Design one of the two poles of a 400 kg magnetic lifter; the other faces it across the centre plane. Datum: mid-length x, centre plane y, sole z.

- It carries 8.2 mWb into the load, at nearly 1.9 T. Round bar of 50 to 100 mm must centre itself.
- Rotor bore: 42 H7 at z 34. End covers at x ±78, M5 screws at y/z 15/80 and 35/9.
- Non-magnetic joining strips, 14 × 4, at z 7.5 and 87 (undersides).
- Magnets 12 thick, with 0.15 glue each side: x 9 to 77 both ways, z 56.5 to 86.5.
- Shackle pin: 13 at x 0, z 79, 7,700 N at proof with the shackle shifted. Shackle eye: 30 across, y 25 to 38, 4 side play; it swings 63° each way, then rests on the pole.
- Stop pin: 10, 18 deep, at y 35.8, z 23.5, +x end.
- Nameplate: M5 screws entering 4, at y 11, x 0 and ±66.

Room: y 50, z 100. 3,000 yearly.

The pole has to carry flux, so it is S235 mild steel, milled from bar. Bore, sole and fits are finished after it is welded to the strips.

Half of a 120° groove, 7 mm deep, narrows the sole to 27.9 mm. Over 156 mm that is 4,350 mm², and 8.2 mWb gives nearly 1.9 T. The groove's slopes also centre bar of up to 68 mm; thicker bar rests on the groove's two edges, 34 mm apart, which centre it too. Beside the bore 24 mm of steel remains. Above z 57 the flank slopes in to y 21 at the top, which saves mass.

The shackle's pocket has its floor at y 21, 4 mm from the eye. Its 20 mm radius clears the eye by 5 mm, and its walls flare at 22° and stop the swing. The pin bears on 16 mm of steel: 7,700 / (13 × 16) = 37 MPa.

The nameplate's holes are flat-bottomed and only 6.4 mm deep, which leaves about 1 mm above the pin's hole. The magnets' seats are open at the ends, so the blocks slide in along ledges.

The model, in CadQuery:

```python
"""Off pole."""

import cadquery as cq
from math import cos, radians, sin, tan

LENGTH, WIDTH, HEIGHT = 156, 90, 93
TOP_W, SHOULDER_Z = 42, 57
END = LENGTH / 2
POLE_GAP = 10
GROOVE_ANGLE, GROOVE_H = 120, 7  # V groove for round bar
GROOVE_W = POLE_GAP + 2 * GROOVE_H * tan(radians(GROOVE_ANGLE / 2))
AXIS_Z, BORE_D = 34, 42  # honed H7 right through: the rear 6905 bearing pilots the rotor in and out
STRIP_W, STRIP_T = 14, 4  # separator and bridge lie in rebates, and are welded from outside
SEPARATOR_Z = 7.5
BRIDGE_Z = 87
PIN_Z = 79
PIN_HOLE = 13.3
POCKET_R, POCKET_FLARE = 20, 22
MAGNET_T, GLUE = 12, 0.15
MAGNET_GAP = MAGNET_T + 2 * GLUE
SEAT_X, SEAT_Z, SEAT_RELIEF = 9, 56.5, 20  # they slide in from the ends, on ledges
COVER_SCREWS = [(side * y, z) for side in (-1, 1) for y, z in ((15, 80), (35, 9))]
PLATE_SCREWS = [(x, y) for x in (-66, 0, 66) for y in (-11, 11)]
PLATE_THREAD, PLATE_DRILL = 5.2, 6.4  # flat-bottomed, to stay out of the shackle pin's hole
OFF = 4
ON = 160
LEVER_D = 16
NOSE_W = 15
STOP_AT, LOCK_AT, LOCK_PLAY = 35, 41.5, 0.8
LOCK_FLAT = 1
STOP_D = 10
SOCKET_L = 18


def beside_lever(angle, along, ahead):
    """y and z of a place beside the lever when this is swung to the angle."""
    a = radians(angle)
    return along * cos(a) - ahead * sin(a), AXIS_Z + along * sin(a) + ahead * cos(a)


ON_STOP = beside_lever(ON, STOP_AT, (LEVER_D + STOP_D) / 2)
OFF_STOP = beside_lever(OFF, STOP_AT, -(LEVER_D + STOP_D) / 2)
LOCK = beside_lever(ON, LOCK_AT, -NOSE_W / 2 - LOCK_PLAY - LOCK_FLAT)
PINS = [ON_STOP, OFF_STOP, LOCK]
M5 = (5, 4.2, 9, 10.5)


def tapped(d, drill, thread_depth, depth):
    """The room of a blind tapped hole, downward from z = 0."""
    return (
        cq.Workplane("XZ")
        .polyline([(0, 0), (0, -depth - drill / 2 * tan(radians(20))), (drill / 2, -depth),
                   (drill / 2, -thread_depth), (d / 2, -thread_depth), (d / 2, 0)])
        .close()
        .revolve(360, (0, 0, 0), (0, 1, 0))
    )


def pocket_outline():
    """Corners of the shackle pocket's two walls, in x and z: a V round the pin."""
    a = radians(POCKET_FLARE)
    x, z = POCKET_R * cos(a), PIN_Z - POCKET_R * sin(a)
    top = x + (HEIGHT - z) * tan(a)
    return [(-top, HEIGHT), (-x, z), (x, z), (top, HEIGHT)]


side = 1

section = [(POLE_GAP / 2, GROOVE_H), (GROOVE_W / 2, 0), (WIDTH / 2, 0),
           (WIDTH / 2, SHOULDER_Z), (TOP_W / 2, HEIGHT), (POLE_GAP / 2, HEIGHT)]
pole = (
    cq.Workplane("YZ")
    .polyline([(side * y, z) for y, z in section])
    .close()
    .extrude(END, both=True)
)
bore = cq.Workplane("YZ").center(0, AXIS_Z).circle(BORE_D / 2).extrude(END, both=True)
pole = pole.cut(bore)

# rebates
strip = cq.Workplane("XY").box(LENGTH, STRIP_W, HEIGHT, centered=(True, True, False))
for z in (SEPARATOR_Z + STRIP_T - HEIGHT, BRIDGE_Z):
    pole = pole.cut(strip.translate((0, 0, z)))

# seats of the fixed magnets, with a relief for their corners
seat = (
    cq.Workplane("XY", origin=(SEAT_X, 0, SEAT_Z))
    .box(END, MAGNET_GAP, HEIGHT, centered=(False, True, False))
)
relief = (
    cq.Workplane("XY", origin=(SEAT_X, 0, AXIS_Z))
    .box(SEAT_RELIEF, MAGNET_GAP, HEIGHT, centered=(False, True, False))
)
seat = seat.union(relief)
pole = pole.cut(seat).cut(seat.mirror("YZ"))

# shackle pocket
top_left, left, right, top_right = pocket_outline()
pocket = (
    cq.Workplane("XZ", origin=(0, side * TOP_W / 2, 0))
    .moveTo(*top_left)
    .lineTo(*left)
    .threePointArc((0, PIN_Z - POCKET_R), right)
    .lineTo(*top_right)
    .close()
    .extrude(-side * WIDTH)
)
pin_hole = cq.Workplane("XZ").center(0, PIN_Z).circle(PIN_HOLE / 2).extrude(WIDTH, both=True)
pole = pole.cut(pocket).cut(pin_hole)

top = cq.Workplane("XY", origin=(0, 0, HEIGHT))
pole = pole.copyWorkplane(top).pushPoints(PLATE_SCREWS).hole(M5[0], PLATE_THREAD)
pole = pole.copyWorkplane(top).pushPoints(PLATE_SCREWS).hole(M5[1], PLATE_DRILL)

for end in (-1, 1):
    cover_hole = tapped(*M5).rotate((0, 0, 0), (0, 1, 0), end * 90)
    for y, z in COVER_SCREWS:
        pole = pole.cut(cover_hole.translate((end * END, y, z)))

pole = (
    pole.copyWorkplane(cq.Workplane("YZ", origin=(END, 0, 0)))
    .pushPoints(PINS)
    .hole(STOP_D, SOCKET_L)
)

result = pole
```
